Between a camera head's tilt joint and the shelf under the camera stands this part, which turns ±120° with the joint. The joint's output is a drum 100 mm in diameter, with a spigot 30 mm across and 3 mm long and six M4 threads evenly spaced on a 91 mm circle, two of them level with the tilt axis when the camera is level. The shelf is 100 mm wide and 12.7 mm thick. It butts against the face away from the drum, its underside 134 mm below the tilt axis, and has M5 threads in its end at −34, 0 and 34 mm from the middle. The payload of 100 N sits 88 mm out from that face. The camera must not sway during a move. 100 are made a year for indoor use.

Stiffness matters here far more than strength. The payload bends the plate with 100 N × 0.095 m = 9.5 N m. In 12.7 mm plate that is about 5 MPa even across the row of screw pockets at the foot.

The outline follows its neighbours: round at the top to match the 100 mm drum, and straight down to a square foot as wide as the shelf. A bore 8 mm deep takes the drum's spigot and centres the joint, so the six M4 screws only clamp.

The three M5 screws enter from the drum's side, with their heads sunk in 5.5 mm counterbores, and pull the shelf's end flat against the plate.

It is milled from 6061-T6 plate, because the bore must fit the spigot and be square to the face. It is then tumbled, so that no sharp edge meets a hand, and anodised.

The model, in CadQuery:

```python
"""Upright. The face toward the camera is on top; the tilt axis is Z, and the foot points to -X."""

import cadquery as cq

CLEARANCE = {3: 3.4, 4: 4.5, 5: 5.5, 6: 6.6, 8: 9.0}  # ISO 273, medium
CAP_HEAD = {3: (5.5, 2.5), 4: (7, 3), 5: (8.5, 4), 6: (10, 5), 8: (13, 6)}  # ISO 4762: head, key
LEAD_IN = 0.5
PLATE_13 = 12.7
SPIGOT_H = 3
DRUM_D = 100
DRUM_PCD = 91
DRUM_SPIGOT_D = 30
UPRIGHT_DROP = 134
SHELF_SCREW_Y = (-34, 0, 34)


def nose_plate(radius, length, thickness):
    """Round about the origin, and square at -length."""
    return (
        cq.Workplane("XY")
        .moveTo(0, radius)
        .lineTo(-length, radius)
        .lineTo(-length, -radius)
        .lineTo(0, -radius)
        .threePointArc((radius, 0), (0, radius))
        .close()
        .extrude(thickness)
    )


piece = nose_plate(DRUM_D / 2, UPRIGHT_DROP, PLATE_13)

# A bore that fits, with its lead-in.
piece = piece.faces("<Z").workplane(origin=(0, 0, 0)).hole(DRUM_SPIGOT_D, SPIGOT_H + 5)
piece = piece.faces("<Z").edges("%CIRCLE").edges(cq.selectors.RadiusNthSelector(0)).chamfer(LEAD_IN)

piece = (
    piece.faces("<Z")
    .workplane(origin=(0, 0, 0))
    .polarArray(DRUM_PCD / 2, 30, 360, 6)
    .hole(CLEARANCE[4])
)
piece = (
    piece.faces("<Z")
    .workplane(origin=(0, 0, 0))
    .pushPoints([(PLATE_13 / 2 - UPRIGHT_DROP, y) for y in SHELF_SCREW_Y])
    .cboreHole(CLEARANCE[5], CAP_HEAD[5][0] + 1, 5.5)
)

result = piece
```
